Design the body of the valve at the bottom of a twin-tube damper. The inside floor of the end cap is zero, with the cylinder above.

The cap has a 24.5 mm bore and a 4.5 mm corner radius; the body must centre itself there and let reservoir oil in. The cylinder, 20 mm bore and 22 mm outside, ends at 8 mm and must fit on tightly.

On top, at 11.5 mm, lies a sprung disc, 17 mm across with a 5.2 mm hole. It lifts to refill the cylinder. Shims, also 17 mm across, lie underneath at 4.5 mm and open downward to let oil out in fast compression. Slow compression needs a small leak past the top disc. A 4 mm pin holds everything; shims, washer and rivet need 3.3 mm of height.

Pressure reaches 80 bar, pressing down with 2.5 kN, and a landing adds 1.1 kN. 100,000 a year.

Six ports and their channels would be slow to machine 100,000 times, so I press the body from sintered steel, with every port along the axis. Only the cylinder's fit is ground.

The skirt is 23.2 mm across with an 18 mm bore. Its foot follows the cap's corner radius, which centres it. At 3.6 kN its slotted section of about 132 mm² carries 27 MPa. The spigot is 20.02 mm across and 3.5 mm long, with a lead-in, for a tight fit in the cylinder.

Three refill ports of 3.5 mm and three relief ports of 2.5 mm alternate on a 6.2 mm radius, all under the 17 mm discs. Slots 3 mm wide run through the skirt and 2 mm above the shims, so reservoir oil reaches the refill ports. Channels in the top lead oil past the disc's edge into the relief ports. A notch 1 mm wide and 0.2 mm deep gives the slow leak.

The model, in CadQuery:

```python
"""Foot body. The skirt centres itself in the cap's corner. The disc above shuts the refill ports, the shims below the relief ports."""

import math
import cadquery as cq

TAPER = 20
CAP_BORE = 24.5
CAP_FILLET = 4.5
CYLINDER_BORE = 20
PRESS, PRESS_LEAD = 0.02, 0.3  # interference of the spigot in the cylinder, and the depth of its lead-in
PUNCH_FLAT = 0.2  # ends a sintered chamfer or radius
PORTS = 3
PORT_R = 6.2
INLET_W = 2
INLET_DEPTH = 1.2
FOOT_D, SKIRT_BORE, SKIRT_H, FOOT_FLANGE_H, FOOT_SPIGOT_H = 23.2, 18, 4.5, 3.5, 3.5
REFILL_PORT_D, REFILL_W, REFILL_DEPTH, RELIEF_PORT_D = 3.5, 3, 2, 2.5
FOOT_BLEED_W = 1
FOOT_BLEED_DEPTH = 0.2
PIN_HOLE = 4.1
RUN = 1 / math.tan(math.radians(TAPER))  # length of a lead-in for each mm of its depth

stock = 0

top, spigot_d = SKIRT_H + FOOT_FLANGE_H + FOOT_SPIGOT_H, CYLINDER_BORE + PRESS + stock
lead = PRESS_LEAD + stock / 2

skirt = (
    cq.Workplane("XY")
    .circle(CAP_BORE / 2)
    .extrude(top)
    .faces("<Z")
    .edges()
    .fillet(CAP_FILLET)
    .intersect(cq.Workplane("XY").circle(FOOT_D / 2 - PUNCH_FLAT).extrude(SKIRT_H))
)
flange = (
    cq.Workplane("XY", origin=(0, 0, SKIRT_H / 2))
    .circle(FOOT_D / 2)
    .extrude(SKIRT_H / 2 + FOOT_FLANGE_H)
)
spigot = (
    cq.Workplane("XZ")
    .polyline([
        (0, top - FOOT_SPIGOT_H),
        (spigot_d / 2, top - FOOT_SPIGOT_H),
        (spigot_d / 2, top - lead * RUN),
        (spigot_d / 2 - lead, top),
        (0, top),
    ])
    .close()
    .revolve(360, (0, 0, 0), (0, 1, 0))
)
foot = (
    skirt.union(flange)
    .cut(cq.Workplane("XY").circle(SKIRT_BORE / 2).extrude(SKIRT_H))
    .union(spigot)
    .cut(cq.Workplane("XY").circle(PIN_HOLE / 2).extrude(top))
)

for d, angle, w, z, depth in (
    (REFILL_PORT_D, 0, REFILL_W, 0, SKIRT_H + REFILL_DEPTH),
    (RELIEF_PORT_D, 180 / PORTS, INLET_W, top, -INLET_DEPTH),
):
    ports = cq.Workplane("XY").polarArray(PORT_R, angle, 360, PORTS).circle(d / 2).extrude(top)
    channels = (
        cq.Workplane("XY", origin=(0, 0, z))
        .polarArray(1.5 * PORT_R, angle, 360, PORTS)
        .rect(PORT_R, w)
        .extrude(depth)
    )
    foot = foot.cut(ports).cut(channels)

# bleed for slow compression
bleed = (
    cq.Workplane("XY", origin=(0, 0, top))
    .center(1.5 * PORT_R, 0)
    .rect(PORT_R, FOOT_BLEED_W)
    .extrude(-FOOT_BLEED_DEPTH)
)

result = foot.cut(bleed)
```
